- Hangs on the front of a coffee machine, carries the cup and can be moved to four heights by hand.
- Datum: machine midplane, body's front plane, top of the lowest rung, 49 mm above the worktop.
- Rungs each side lie 55.5 to 62.3 mm out, 0.8 to 3.8 mm behind the front plane, 6 mm high at 16.5 mm pitch. A wall stands 8 mm behind the plane.
- A drawer 57 mm to either side must slide out over the tray on the lowest rung; its underside is 5.3 mm below the datum. Side skins begin 62.5 mm out.
- Two 1 mm rubber bumpers behind the tray rest on those skins, 16.5 mm below the rung's top.
- A loose plastic liner with a grate on it, 130.5 × 68 mm and 16.5 mm high together, lies inside.
- Load: a 600 g mug at the front edge, or a hand resting there.
- Room: 150 mm wide, 80 mm forward. Wet, washed often; 20,000 a year.

The liner holds the water, so the tray need not be tight. That allows a folded shell of polished 304 sheet with its corners closed to 0.15 mm and no welding. Outside it is 134 × 71.5 × 18 mm, and its rim lies 6 mm below the rung's top, so the drawer clears it by 0.7 mm.

Two 4.6 mm hooks grow from the back wall and pass between drawer and side skin. Each drops 5 mm behind its rung, so the tray lifts off with a short upward move but can't be pulled straight out.

The hooks set the gauge. With the mug at the front edge and about 4 N of tray and water, the moment is some 600 Nmm. Over the 15 mm between hook contact and bumpers that is 20 N per hook, acting 4.5 mm above the rim: about 50 MPa in 1.5 mm sheet. A hand asks more: 30 N at the front edge makes 2400 Nmm, 80 N per hook and about 210 MPa, where 304 begins to yield. So the hooks bear a resting hand, but one that leans harder on the edge can bend them.

The model, in FreeCAD:

```python
"""Drip tray. z = 0 is its underside, 24 mm below the brief's datum; +y points into the machine."""

import math

import FreeCAD as App
import Part
from FreeCAD import Vector

SIDES = (1, -1)
SHEET = 0.8
CORNER_GAP = 0.15  # corners are folded shut, not welded and ground
TRAY_W, TRAY_D, TRAY_H, TRAY_Z, TRAY_GAP = 134, 71.5, 18, 25, 1
TRAY_Y = -TRAY_GAP - TRAY_D / 2
TRAY_T, HOOK_DROP = 1.5, 6.5  # thick enough for its hooks to bear a hand
RUNG_Z = 49
RUNG_T = 3
HOOK_X = 59.8
HOOK_W = 4.6

t = TRAY_T
r = 2 * t  # outside radius of the bends

X_AXIS, Z_AXIS = Vector(1, 0, 0), Vector(0, 0, 1)


def channel(span, length, left, right):
    """A strip along x with its -y and +y edges folded up to the heights left and right."""
    a = span / 2
    outer = r - r * math.sqrt(0.5)  # middles of the bends, in from the outside faces
    inner = r - (r - t) * math.sqrt(0.5)

    def p(y, z):
        return Vector(-length / 2, y, z)

    outline = [
        Part.LineSegment(p(-a, left), p(-a, r)),
        Part.Arc(p(-a, r), p(outer - a, outer), p(r - a, 0)),
        Part.LineSegment(p(r - a, 0), p(a - r, 0)),
        Part.Arc(p(a - r, 0), p(a - outer, outer), p(a, r)),
        Part.LineSegment(p(a, r), p(a, right)),
        Part.LineSegment(p(a, right), p(a - t, right)),
        Part.LineSegment(p(a - t, right), p(a - t, r)),
        Part.Arc(p(a - t, r), p(a - inner, inner), p(a - r, t)),
        Part.LineSegment(p(a - r, t), p(r - a, t)),
        Part.Arc(p(r - a, t), p(inner - a, inner), p(t - a, r)),
        Part.LineSegment(p(t - a, r), p(t - a, left)),
        Part.LineSegment(p(t - a, left), p(-a, left)),
    ]
    wire = Part.Wire([g.toShape() for g in outline])
    return Part.Face(wire).extrude(Vector(length, 0, 0))


centre = Vector(0, TRAY_Y, 0)
lengthwise = channel(TRAY_D, TRAY_W - 2 * r, TRAY_H, TRAY_H).translated(centre)
crosswise = (
    channel(TRAY_W, TRAY_D - 2 * r, TRAY_H, TRAY_H)
    .rotated(Vector(0, 0, 0), Z_AXIS, 90)
    .translated(centre)
)

# above the bends, the two ends (+y, -y) cover the two sides (+x, -x)
side_l = TRAY_D - 2 * (t + CORNER_GAP)
walls = []
for s in SIDES:
    end_y = TRAY_Y + s * (TRAY_D - t) / 2
    side_x = s * (TRAY_W - t) / 2
    walls.append(
        Part.makeBox(TRAY_W, t, TRAY_H - r, Vector(-TRAY_W / 2, end_y - t / 2, r))
    )
    walls.append(
        Part.makeBox(t, side_l, TRAY_H - r, Vector(side_x - t / 2, TRAY_Y - side_l / 2, r))
    )

top, reach = RUNG_Z + t - TRAY_Z, SHEET + RUNG_T + t
back = -TRAY_GAP - t
hooks = []
for s in SIDES:  # hooks over a rung of each rack
    hook = channel(reach - back, HOOK_W, HOOK_DROP, top - TRAY_H)
    hook = hook.rotated(Vector(0, 0, 0), X_AXIS, 180)  # open side down, short leg to +y
    hooks.append(hook.translated(Vector(s * HOOK_X, (back + reach) / 2, top)))

result = lengthwise.multiFuse([crosswise] + walls + hooks).removeSplitter()
Part.show(result)
```
